This is the upright plate of an upper clamp beam, which squeezes a transformer's top yoke and holds its coils down. Two a set, 240 a year.

Measure from the beam's underside and mid-length. Flanges 1710 mm long are welded on above and below, with inner faces at 10 and 175 mm. The plate's back stands 145 mm from the core's middle. Two 10 mm spacer pins pass through at ±312.5 mm, 100 mm up.

At each end a bent 16 mm tie, 20 mm over its sleeve, passes through at 45° in plan, 53 mm up. Its axis meets the plate's back 707 mm from mid-length; its tip lies 641 mm along and 211 mm from the core's middle. The front beam is pushed on square after the ties are in place.

Hooks on the back hold it down at 0 and ±625 mm. Screws push up with 18 kN each, 143 mm to either side of every hook. In a lift, 10.3 kN more acts upward at each of ±605 mm.

The plate has to be a stiff beam and still let two slanting ties through.

Bending is worst over the middle hook. The screws give 18 × 0.143 = 2.6 kN m. The lift adds 10.3 × 0.605 − 6.9 × 0.625 = 1.9 kN m, with the hooks sharing it evenly. At 14 mm thick and 165 mm high the plate alone sees 4.5 kN m / 63,500 mm³ = 71 MPa, before counting the flanges. S355 plate carries that easily and welds well.

The tie slots are 96 × 22 mm. The 22 mm leaves 1 mm above and below the sleeve. The length comes from fitting: as the front beam is pushed on, the tie enters by its tip near 641 mm and ends up near 707 mm. The slot runs from 629 to 725 mm and covers that whole sweep.

The pin holes are 10.2 mm, a close fit. Everything is cut in one pass from flat plate, so the slots cost no extra set-up.

CAD program (FreeCAD, mm):

```python
"""Upper web."""

import FreeCAD as App
import Part
from FreeCAD import Vector

PITCH = 625  # between limbs
WINDOWS = (-PITCH / 2, PITCH / 2)
BEAM_L, BEAM_H, WEB_T, FLANGE_T = 1710, 185, 14, 10
PIN_Z = 100
PIN_HOLE = 10.2
END_Z = (132, 53)  # on the lower and the upper beam
WEB_SLOT_Y, WEB_SLOT_L, WEB_SLOT_W = 677, 96, 22
level = 1


def slot(x, y):
    r = WEB_SLOT_W / 2
    h = WEB_SLOT_L / 2 - r
    a, b = Vector(x - h, y - r, 0), Vector(x + h, y - r, 0)
    c, d = Vector(x + h, y + r, 0), Vector(x - h, y + r, 0)
    wire = Part.Wire([
        Part.LineSegment(a, b).toShape(),
        Part.Arc(b, Vector(x + h + r, y, 0), c).toShape(),
        Part.LineSegment(c, d).toShape(),
        Part.Arc(d, Vector(x - h - r, y, 0), a).toShape(),
    ])
    return Part.Face(wire).extrude(Vector(0, 0, WEB_T))


web = Part.makeBox(BEAM_L, BEAM_H - 2 * FLANGE_T, WEB_T, Vector(-BEAM_L / 2, FLANGE_T, 0))
cuts = [slot(x, END_Z[level]) for x in (-WEB_SLOT_Y, WEB_SLOT_Y)]
cuts += [Part.makeCylinder(PIN_HOLE / 2, WEB_T, Vector(y, PIN_Z, 0)) for y in WINDOWS]

result = web.cut(cuts)
Part.show(result)
```
